This is the base of a robot gripper, to which its servo and all its links are fixed. Take as datum the point midway between the two cranks' axes, with x toward the fingertips. The servo drives one crank at (0, -12) through a horn 17 mm in diameter that passes through the part; the other crank, geared to the first, pivots at (0, 12) and two follower links at (18.5, ±5), all on M3 screws. The servo stands on four M3 spacers at x = ±5, y = -26 and 22. At the rear it lies on a bracket's foot, 18 mm wide, that ends at x = -11.5 and has M3 threads at (-16.5, ±4.2); the bracket's bend begins at x = -21.1. The load is 0.2 kg, held 71 mm ahead of the datum and square to the plate. Play at the pivots shows at the fingertips. A year's need is 2,000.

The pivots set how true the jaws run, so all but the driven crank's, which the servo carries, belong in one flat piece cut in one setting. It is laser cut from 2 mm 6061-T6, which stays flat and hard at the holes, and anodised black.

The three pivot holes are reamed to 3.05 mm for M3 screws. The spacer and bracket holes are 3.4 mm, plain clearance for M3. At the spacers this lets the servo, and the driven crank with it, sit 0.2 mm off, and the like holes in the servo's ears add as much again. So the servo's screws are tightened last, once the cranks' gears run freely and the two jaws, nearly shut, slant alike; the gears alone don't show an error along x, which tilts the driven jaw. An 18 mm opening lets the 17 mm horn through.

The outline follows the holes: 56 mm wide at the servo's spacers, narrowing to a nose 4.5 mm beyond the followers' pivots. At the rear it tapers from 27 to 15 mm, a tongue that ends 0.1 mm short of the bracket's bend.

The tongue is the weak place. At its screws the load and the gripper's own weight bend it with about 0.2 N m. Beside and between the holes 13.6 mm of width remain, which gives roughly 22 MPa, so 2 mm is ample.

CAD program (build123d, mm):

```python
"""Gripper plate. The origin lies on its underside, 61.5 mm behind the datum midway between the cranks' axes; z points to the servo."""

from build123d import *

SHEET = 2  # this plate and its bracket; the bracket's inside bend radius is one thickness
BEND = 2 * SHEET  # outside radius of a bend
CLEAR = {1.6: 1.8, 2: 2.2, 2.5: 2.7, 3: 3.4, 4: 4.5}  # clearance holes
CLINCH_H = 1.5
SIDES = (-1, 1)  # toward minus and plus
BUS_X = (-11.5, 32.5)
HOLDER_PLAY = 0.5
HOLDER_X = (BUS_X[0] - HOLDER_PLAY - SHEET, BUS_X[1] + CLINCH_H + 0.4 + SHEET)  # the two ends of the holder that the bracket is screwed to
PLATE_X0 = HOLDER_X[1] + BEND + 0.1
WRIST_SCREWS = [(45, side * 4.2) for side in SIDES]
TONGUE_W = (15, 27)  # the plate tapers behind the servo, from the second width to the first
GRIP_X = 61.5
GEAR_MODULE = 2
GEAR_TEETH = 12
CRANK_Y = GEAR_MODULE * GEAR_TEETH / 2
FOLLOWER_X = 80
FOLLOWER_Y = 5
PIVOT_BORE = 3.05  # reamed, where a link turns on an M3 pivot
GRIP_SERVO = (20, 40, 37.5)
GRIP_SERVO_AXIS = 10
GRIP_EARS = (10, 48)
GRIP_HORN_D = 17
GRIP_SERVO_Y = -CRANK_Y + GRIP_SERVO[1] / 2 - GRIP_SERVO_AXIS
GRIP_POSTS = [(GRIP_X + i * GRIP_EARS[0] / 2, GRIP_SERVO_Y + k * GRIP_EARS[1] / 2) for k in SIDES for i in SIDES]


def outline(points, plane=Plane.XY):
    """The face inside the points; a third number rounds that corner."""
    area = sum(a[0] * b[1] - b[0] * a[1] for a, b in zip(points, [*points[1:], points[0]]))
    with BuildSketch() as sketch:
        Polygon(*[p[:2] for p in points[::1 if area > 0 else -1]], align=None)
        for x, y, radius in (p for p in points if len(p) == 3):
            fillet(sketch.vertices().sort_by_distance((x, y, 0))[0], radius)
    return plane * sketch.sketch.face()


y0, y1 = (GRIP_SERVO_Y + k * (GRIP_EARS[1] / 2 + 4) for k in SIDES)
rear, front, nose = GRIP_X - GRIP_SERVO[0] / 2, GRIP_X + GRIP_SERVO[0] / 2, FOLLOWER_X + 4.5
tip, root = (width / 2 for width in TONGUE_W)
with BuildPart() as plate:
    with BuildSketch():
        add(outline([(PLATE_X0, -tip, 1.5), (rear - 1, -root, 2), (rear - 1, y0, 3), (front, y0, 3), (front, -15, 3), (nose, -FOLLOWER_Y - 3, 3),
                     (nose, FOLLOWER_Y + 3, 3), (front, 15, 3), (front, y1, 3), (rear, y1, 3), (rear, root, 2), (PLATE_X0, tip, 1.5)]))
        with Locations((GRIP_X, -CRANK_Y)):
            Circle(GRIP_HORN_D / 2 + 0.5, mode=Mode.SUBTRACT)
        with Locations(*WRIST_SCREWS, *GRIP_POSTS):
            Circle(CLEAR[3] / 2, mode=Mode.SUBTRACT)
        with Locations((GRIP_X, CRANK_Y), *[(FOLLOWER_X, side * FOLLOWER_Y) for side in SIDES]):
            Circle(PIVOT_BORE / 2, mode=Mode.SUBTRACT)
    extrude(amount=SHEET)

result = plate.part
```
